Two beams under a patient chair's seat tie the 40 mm steel bar of the backrest to the seat plate. The datum is the bar's axis. The plate's steel underside begins 144 mm ahead and 59 mm up, and ends 496 mm ahead and 83 mm up. A lifting column carries the plate, centred 458 mm ahead. Its moving head is 140 mm wide and 60 mm long; its fixed case, 176 mm wide and 80 mm long, comes within 20 mm of the plate when the seat is down. Each beam's inner face is 71 mm from the chair's middle. Outside the beams stand the upright cradle plates, which stay down as the seat rises; their inner faces are 88 mm from the middle. The seat takes 1,350 N at 308 mm ahead, and backrest and armrests hang about 250 N on the bar; the beams share both. Chairs are built at 50 a year, so 100 beams.

Bar and plate are steel, so the beam is S235 and is welded to both. A flat profile of 15 mm plate, cut by laser, gives any outline in one step. At that thickness it passes the cradle plates with 2 mm to spare, so it can't be made thicker outward.

The back end is an eye of 40.4 mm round the bar. From there the beam sweeps up and follows the plate's underside for 342 mm of weld. Beside the column it has little room: it clears the moving head by 1 mm but stands over the fixed case, so its tail is only 18 mm deep and stays 2 mm above the case with the seat down. The 1 mm beside the head leaves no room for a weld fillet: the inner fillet must end 10 mm short of the head, and from there to the tail's end the beam is welded on its outer side only.

That tail is the weakest section. At the column's near edge the moment on each beam is (1,350 × 0.12 + 250 × 0.43) / 2 = 135 N m. With 15 × 18² / 6 = 810 mm³ this gives 166 MPa, before the welded plate takes its share. S235 holds it, but the margin is modest, so this weld and section go first in the load test.

CAD program (CadQuery, mm):

```python
"""Seat beam, drawn lying flat: x runs ahead and y up, and the bar's axis is at x = 112, y = 432."""

import cadquery as cq

BACK_HINGE = (112, 432)  # the bar that carries back and armrests
SEAT = cq.Location((0, 420, 508), (1, 0, 0), 4)
PAD_PLATE = 6

BAR_D = 40
SEAT_BEAM = 15


def under(along, down=0):
    """Where a place below the seat's pad plate lies on an upright plate."""
    return (SEAT * cq.Location((0, along, -PAD_PLATE - down))).toTuple()[0][1:]


y, z = BACK_HINGE
tail = [(under(100)[0], 468, 8), (*under(100, 18), 8), (*under(182, 18), 6), under(182)]  # it runs on beside the column's head

# A third number rounds that corner.
points = [
    (y - 30, z - 30, 29),
    (y + 40, z - 30, 60),
    (350, 452, 200),
    *tail,
    under(-160),
    (y + 90, z + 36, 60),
    (y - 30, z + 30, 29),
]

beam = (
    cq.Workplane("XY")
    .polyline([p[:2] for p in points])
    .close()
    .extrude(SEAT_BEAM)
)
for px, py, radius in [p for p in points if len(p) > 2]:
    corner = cq.selectors.NearestToPointSelector((px, py, SEAT_BEAM / 2))
    beam = beam.edges("|Z").edges(corner).fillet(radius)

bar_hole = cq.Workplane("XY").center(y, z).circle((BAR_D + 0.4) / 2).extrude(SEAT_BEAM)

result = beam.cut(bar_hole)
```
